- Holds one landing leg to a drone's frame; two per aircraft, 200 a year.
- Datum: x outward from the aircraft's centreline, y from the leg's middle, z from mid-height between the frame plates.
- The plates' inner faces lie at z ±11.5 and their edges at x 57. Each is held by M3 screws at x 47, y ±6.5.
- Upper and lower body shells each need M3 threads at x 61, y ±6.
- The leg ends in a hollow spigot, Ø13.96 and 14 long. Its shoulder is centred at x 75.6, z −8.2, and its axis leans inward 21° toward the top. It must be held without play, yet come out for repair.
- Worst landing: 150 N upward on the skid, at x 144 and y 127.
- Every gram counts.

A corner landing tries to tear the bracket out of two thin plates. About the screws, 150 × 97 gives 14.6 N m sideways and 150 × 127 gives 19 N m fore and aft. Over 23 mm of height these become about 630 and 830 N in each plate, or 520 N per screw. So the bracket fills the whole gap and is screwed to both plates, 10 mm in from their edges. The threads are 7.5 mm deep.

It is milled from 6061-T6 bar, 20 mm wide, then bored and slit on an angle plate. The underside is cut square to the leaning leg, so the spigot's shoulder seats flat.

The spigot's bore is 14 mm. A 0.8 mm slit runs out through the end, and an M4 screw 10.5 mm outside the bore's axis pinches it shut.

A 6.4 mm slot between the plate screws and a 10 mm cross hole take weight out.

The model, in CadQuery:

```python
"""Leg bracket. Screwed between the frame plates, well in from their edges; its slit end pinches the leg's spigot.
Here z runs up from the ground, so the brief's z = 0 lies at 200."""

import math
import cadquery as cq

ARM_Z = 200  # mid-height between the frame plates
SMA_D = 6.35
PITCH = {2: 0.4, 2.5: 0.45, 3: 0.5, 4: 0.7, SMA_D: 25.4 / 36}
CLEAR = {2: 2.4, 2.5: 2.9, 3: 3.4, 4: 4.5}
CLAMP_H = 11.5
SHELL_THREAD = 5.4  # depth of the threads that the shell screws go into
UPPER_Z = ARM_Z + CLAMP_H
LUG_SCREWS = [(61, 6), (61, -6)]
LEG_BOLTS = [(47, 6.5), (47, -6.5)]
LEG_THREAD = 7.5
SKID_X = 144
LEG_LEAN = 21
BUMPER_D = 27
SKID_Z = BUMPER_D / 2
COLLAR_TOP = 191
SPIGOT_D = 14
SPIGOT_L = 14
PINCH_AT = (10.5, 195.5)
BRACKET_W, BRACKET_X, RELIEF_X, RELIEF_D, SLIT = 20, 43.3, 71, 3, 0.8
FORK_END, FORK_W, LIGHTENING_X, LIGHTENING_D = 60, 6.4, 54, 10


def tapped(d, points, mouth, end):
    """Blind threads, and their core holes 1.8 pitches deeper."""
    mouths = cq.Workplane("XY", origin=(0, 0, mouth)).pushPoints(points)
    depth = end - mouth
    core_depth = depth + math.copysign(1.8 * PITCH[d], depth)
    threads = mouths.circle(d / 2).extrude(depth)
    cores = (
        cq.Workplane("XY", origin=(0, 0, mouth))
        .pushPoints(points)
        .circle((d - PITCH[d]) / 2)
        .extrude(core_depth)
    )
    return threads.union(cores)


STRUT = cq.Location((SKID_X, 0, SKID_Z), (0, 1, 0), -LEG_LEAN)


def on_strut(x, z):
    """A point of the leg's plane, seen from the aircraft's middle."""
    p = (STRUT * cq.Location((x, 0, z))).toTuple()[0]
    return p[0], p[2]


def bracket_side():
    """The bracket's underside is square to the strut, and its outer face runs along it."""
    low, slope = ARM_Z - CLAMP_H, math.tan(math.radians(LEG_LEAN))
    x, z = on_strut(PINCH_AT[0] + 4, COLLAR_TOP)
    return [(BRACKET_X, low), (x - (z - low) / slope, low), (x, z), (x - (UPPER_Z - z) * slope, UPPER_Z), (BRACKET_X, UPPER_Z)]


def fork_slot():
    """Takes weight out between the bracket's bolts."""
    return (
        cq.Workplane("XY", origin=(BRACKET_X + 4, 0, low))
        .slot2D(2 * (FORK_END - BRACKET_X - 4), FORK_W)
        .extrude(UPPER_Z - low)
    )


def spigot_bore():
    """The spigot's socket, with a chamfered mouth, along the strut."""
    r = SPIGOT_D / 2
    end = COLLAR_TOP + SPIGOT_L + 0.5
    bore = (
        cq.Workplane("XZ")
        .polyline([
            (0, COLLAR_TOP - 1),
            (r + 0.3, COLLAR_TOP - 1),
            (r + 0.3, COLLAR_TOP),
            (r, COLLAR_TOP + 0.3),
            (r, end),
            (0, end),
        ])
        .close()
        .revolve(360, (0, 0), (0, 1))
    )
    return bore.val().moved(STRUT)


low = ARM_Z - CLAMP_H
pinch_hole = cq.Workplane("XZ").moveTo(*on_strut(*PINCH_AT)).circle(CLEAR[4] / 2).extrude(BRACKET_W, both=True)
slit = cq.Workplane("XY", origin=(RELIEF_X, 0, low - 1)).box(
    100 - RELIEF_X, SLIT, UPPER_Z - low + 1, centered=(False, True, False)
)
relief = cq.Workplane("XY", origin=(RELIEF_X, 0, ARM_Z)).circle(RELIEF_D / 2).extrude(UPPER_Z - ARM_Z)
lightening = cq.Workplane("XZ").moveTo(LIGHTENING_X, ARM_Z).circle(LIGHTENING_D / 2).extrude(BRACKET_W, both=True)

bracket = (
    cq.Workplane("XZ")
    .polyline(bracket_side())
    .close()
    .extrude(BRACKET_W / 2, both=True)
    .cut(spigot_bore())
    .cut(pinch_hole)
    .cut(slit)
    .cut(relief)
    .cut(tapped(3, LEG_BOLTS, UPPER_Z, UPPER_Z - LEG_THREAD))
    .cut(tapped(3, LEG_BOLTS, low, low + LEG_THREAD))
    .cut(tapped(3, LUG_SCREWS, UPPER_Z, UPPER_Z - SHELL_THREAD))
    .cut(tapped(3, LUG_SCREWS, low, low + SHELL_THREAD))
    .cut(fork_slot())
    .cut(lightening)
)

result = bracket
```
